This upright carries a hand-guided lifting arm that can swing all the way round, so it sees 4.7 kN m of bending in any direction and about 4 kN of weight. Measured from the floor, it starts at 35 mm inside a foot flange and ends at 1,995 mm in the socket of a top flange, whose M16 holes on a 186 mm circle keep it under 165 mm across; a bearing neck 126 mm in diameter hangs inside it down to 1,950 mm. At 1,880 mm an air pipe leaves through the back in an M25 x 1.5 gland, the place is a dusty workshop, and 40 are needed a year.

The bending may come from any side, so a round tube suits it: equally stiff all round, and hollow for the neck and the air pipe. I take 150 x 6 mm in S355, sawn to 1,960 mm. Its bore of 138 mm leaves 6 mm all round the neck.

The section modulus is 94,000 mm3, so 4.7 kN m gives 50 MPa. Lean matters more than strength, because a leaning column makes the arm drift. With the moment constant over the length, the top tips by 4.7e6 x 1,960 / (210,000 x 7.05e6) = 0.006 rad, about 0.36 degrees.

The only machining is the M25 x 1.5 thread for the gland, 1,845 mm up the tube. The hole raises the nominal stress there to about 60 MPa. Three times that at its edge is still half the yield. The ends stay plain for welding into the flanges, and the tube is painted with them.

The model, in OpenSCAD:

```openscad
// Column. z = 0 is the tube's lower end, 35 mm above the floor; +y points to the back.

$fn = 192;
eps = 0.1;

FLOOR_T = 25;
FOOT_T = 20;
COLUMN_D = 150;
COLUMN_WALL = 6;
COLUMN_TOP = 2005;
COLUMN_SOCKET = 10;
FLANGE_T = 20;
INLET_D = 25;
UNION_PORT = 53;

// A flanged spindle in two opposed tapered roller bearings. Lengths run from the flange's seat toward the nut.
SLEW_BEARING_W = 23;
SLEW_NUT_T = 12;
SLEW_FIRST = 78;  // back of the first cone
SLEW_SPAN = 164;  // from bearing to bearing
SLEW_LAST = SLEW_FIRST + SLEW_SPAN + SLEW_BEARING_W;
SLEW_END = SLEW_LAST + SLEW_NUT_T + 5;

DECK_Z = 2215;
COLUMN_FOOT = FLOOR_T + FOOT_T - COLUMN_SOCKET;
COLUMN_L = COLUMN_TOP - FLANGE_T + COLUMN_SOCKET - COLUMN_FOOT;
INLET_Z = DECK_Z - SLEW_END - UNION_PORT;

difference() {
    cylinder(d = COLUMN_D, h = COLUMN_L);
    translate([0, 0, -eps])
        cylinder(r = COLUMN_D / 2 - COLUMN_WALL, h = COLUMN_L + 2 * eps);
    translate([0, COLUMN_D / 2 + eps, INLET_Z - COLUMN_FOOT])
        rotate([90, 0, 0])
            cylinder(d = INLET_D, h = 2 * COLUMN_WALL + eps);
}
```
